- One of two rear columns of a benchtop tester; a beam with the test heads slides on it and is clamped at any height. Stiffness matters more than strength. 40 a year.
- Datum: centre of the foot; x toward the other column, y back, z up, mm.
- Plinth below: M8 screws at (±14, ±14), 4 mm dowels at (0, ±14).
- Rail on the front: 15 wide, 298 long, mid-height z 397.5, foot at y −24.4; five M4 screws at 64 pitch. This rail is the straight reference for the beam.
- Two ties meet the column at x 25.4; each is 50 high, at z 356.5 and 575, with M6 end threads at y 13.4, 13.5 above and below its middle.
- Passes through a deck opening 51.8 square.
- Load: 200 N upward and 38 N m of forward–back bending, from up to z 458. A scratch adds 100 N left or right and 87 N forward or back there.

Stiffness asks for the largest section that passes the deck, and that is standard 50.8 mm square bar, solid. Under 38 N m it leans 38,000 × 458 / (69,000 × 555,000) = 0.45 mrad. Stress stays under 10 MPa with the scratch added, so 6061-T6 has strength to spare.

The bar is 600 mm long and ends level with the upper tie. Only the working faces are milled.

As this rail is the reference, it lies in a seat 1 mm deep and 15.05 mm wide. That leaves it 0.05 mm of play, so the seat sets its direction and not the screws. The seat is 305 mm long, which leaves room for its round ends.

M6 × 50 screws pass right through from the outer side, with heads sunk 12 mm, and reach 11 mm into the ties. The foot has four M8 threads, 18 mm deep, and two dowel holes. All long edges and the top have 2 mm chamfers.

CAD program (CadQuery, mm):

```python
"""Left column."""

import math
import cadquery as cq

FOOT_GAP = 3
PLINTH_T = 28
FLOOR = FOOT_GAP + PLINTH_T
RAIL_W, RAIL_H, RAIL_SUNK = 15, 12.5, 5.3  # size 15 profile rail
COLUMN, TOP_Z, EDGE = 50.8, 631, 2
COLUMN_BOLTS = 14
RAIL_SEATS, SEAT_DEPTH = (RAIL_W + 0.05, RAIL_W + 0.3), 1  # the left rail is the master; the beam sets the right one parallel to it
TIE_Z = (606, 387.5)
TIE_SCREWS = 13.5
TIE_OFFSET = 13.4
BEAM_RAIL, BEAM_RAIL_Z, BEAM_RAIL_PITCH = 298, 428.5, 64  # cut and drilled to order
PITCH = {4: 0.7, 8: 1.25}
CLEAR = {6: 6.6}
COUNTERBORE = {6: 11}
DOWEL, DOWEL_SLIP = (4, 10), 4.03


def rail_holes(length, pitch):
    count = int((length - 20) // pitch) + 1
    return [(k - (count - 1) / 2) * pitch for k in range(count)]


def bore(plane, d, depth, points):
    return plane.pushPoints(points).circle(d / 2).extrude(depth)


def threaded(plane, d, grip, length, sunk, points, way=1):
    """The thread, and the tap drill that goes on under its end."""
    depth = math.ceil(length + sunk - grip + 1.5 * PITCH[d])
    thread = bore(plane, d, way * depth, points)
    drill = bore(plane, round(d - PITCH[d], 1), way * (depth + 2 * PITCH[d]), points)
    return thread.union(drill)


half, top = COLUMN / 2, TOP_Z - FLOOR
rail_z = BEAM_RAIL_Z - FLOOR

bottom = cq.Workplane("XY")
left = cq.Workplane("YZ", origin=(-half, 0, 0))
seat = cq.Workplane("XZ", origin=(0, -half + SEAT_DEPTH, 0))

# a chamfered square bar on four bolts and two dowels
column = bottom.rect(COLUMN, COLUMN).extrude(top).edges("|Z").chamfer(EDGE)
column = column.intersect(
    bottom.rect(COLUMN, COLUMN).extrude(top).faces(">Z").edges().chamfer(EDGE)
)
bolts = [(i * COLUMN_BOLTS, j * COLUMN_BOLTS) for i in (-1, 1) for j in (-1, 1)]
column = column.cut(threaded(bottom, 8, PLINTH_T, 35, 9, bolts))
column = column.cut(
    bore(bottom, DOWEL_SLIP, DOWEL[1] / 2 + 1, [(0, -COLUMN_BOLTS), (0, COLUMN_BOLTS)])
)

# rail seat
column = column.cut(
    seat.center(0, rail_z)
    .rect(RAIL_SEATS[0], BEAM_RAIL + 7)
    .extrude(SEAT_DEPTH)
    .edges("|Y")
    .fillet(3.5)
)

# tie screws
ties = [(TIE_OFFSET, z - FLOOR + t * TIE_SCREWS) for z in TIE_Z for t in (-1, 1)]
column = column.cut(bore(left, CLEAR[6], COLUMN, ties))
column = column.cut(bore(left, COUNTERBORE[6], 12, ties))

# beam rail screws
rail_screws = [(0, rail_z + u) for u in rail_holes(BEAM_RAIL, BEAM_RAIL_PITCH)]
column = column.cut(threaded(seat, 4, RAIL_H, 16, RAIL_SUNK, rail_screws, way=-1))

result = column
```
